Between two belt stages in a robot arm, one upright shaft joins a large pulley to a small pinion. Both hang below the shaft's two bearings.

Heights are from the large pulley's lower face, upward.
- Pulley: bore 10 mm, 0 to 20 mm; its M3 set screw points at the shaft at 15 mm.
- Bearings: 10 mm bore, 8 mm wide, at 20 to 28 and 50 to 58 mm, with a loose spacer between.
- An M3 screw and a washer on the upper end clamp this whole stack.
- Pinion: 7075 aluminium, bore 8.00 mm, 17 mm long, 12.2 mm at its tooth roots; from -22 to -5 mm. It has no room for key or screw.
- Peak torque between the two: 1.25 N m.
- Belt pulls at peak, without pretension: 164 N at -13.5 mm and 65 N at 6 mm.
- 1,000 a year.

Bending is worst at the lower bearing's middle, 24 mm up. With both pulls on one side it is 164 × 37.5 + 65 × 18 = 7,300 N mm. A 10 mm shaft then sees 75 MPa, which C45 carries easily, even if the belts' pretension doubles it.

The pinion is pressed on. The stub is 8.035 mm, and the fit presses with about 100 MPa. At a friction of 0.1 it holds 0.1 × 100 × π × 8 × 16 × 4 = 16,000 N mm, or 16 N m, against 1.25 N m needed.

Between stub and pulley stands a 13 mm shoulder, 5 mm long. The pinion butts against it from below and the pulley from above, so both heights come from one turned piece.

Above it the shaft is 10 mm for 57.5 mm. It ends 0.5 mm short of the upper bearing's face, so that the washer clamps the stack and not the shaft. An M3 thread, 9 mm deep, takes the screw. A milled flat, 0.5 mm deep and 6 mm long, faces the set screw. The shaft is turned and left bare.

The model, in CadQuery:

```python
"""Idler shaft. The pinion of the second roll stage is pressed on its stub.
z = 0 is the stub's lower end, 22 mm below the large pulley's lower face."""

import math
import cadquery as cq


def lean(height, angle):
    return height * math.tan(math.radians(angle))


LEAD_IN = 0.5
PITCH = {3: 0.5, 4: 0.7, 5: 0.8, 6: 1, 8: 1.25}
SHAFT_THREAD = 9
LOW_Z = 219
LOW_W = 17
HIGH_Z = 241
HIGH_W = 12
PLATE_Z = 255
PLATE_T = 6
MOTOR_Z = PLATE_Z + PLATE_T
IDLER_D = 10
IDLER_SHOULDER = 13
HUB_L = 6
IDLER_FLAT = 0.5
STUB_D = 8
STUB_GRIP = 0.035
BEARING_W = 8
BEARING_GAP = 22
BEARING_FLOAT = 1
HOLDER_H = 2 * BEARING_W + BEARING_GAP + BEARING_FLOAT
IDLER_TOP_Z = MOTOR_Z + HOLDER_H - BEARING_FLOAT


def turn(points, z=0):
    """Revolves an (r, z) outline about the upright axis."""
    return cq.Workplane("XZ", origin=(0, 0, z)).polyline(points).close().revolve(360, (0, 0), (0, 1))


def drilled_depth(size, depth):
    """How deep the tap drill goes under a blind thread."""
    return depth + 3 * PITCH[size]


def tap(z, size, depth):
    """A blind thread with the rest of its tap drill's hole."""
    r, deep = (size - PITCH[size]) / 2, drilled_depth(size, depth)
    return turn([(0, 0), (size / 2, 0), (size / 2, -depth), (r, -depth), (r, -deep), (0, -deep - lean(r, 20))], z)


IDLER_SET_Z = HIGH_W + HUB_L / 2

shoulder, top, r, stub = HIGH_Z - LOW_Z, IDLER_TOP_Z - LOW_Z - 0.5, IDLER_D / 2, (STUB_D + STUB_GRIP) / 2

shaft = turn([
    (0, 0),
    (stub - LEAD_IN, 0),
    (stub, LEAD_IN),
    (stub, LOW_W),
    (IDLER_SHOULDER / 2, LOW_W),
    (IDLER_SHOULDER / 2, shoulder),
    (r, shoulder),
    (r, top - LEAD_IN),
    (r - LEAD_IN, top),
    (0, top),
])
flat = (
    cq.Workplane("XY", origin=(IDLER_FLAT - r, 0, shoulder + IDLER_SET_Z))
    .box(2, IDLER_D, HUB_L)
    .translate((-1, 0, 0))
)

result = shaft.cut(flat).cut(tap(top, 3, SHAFT_THREAD))
```
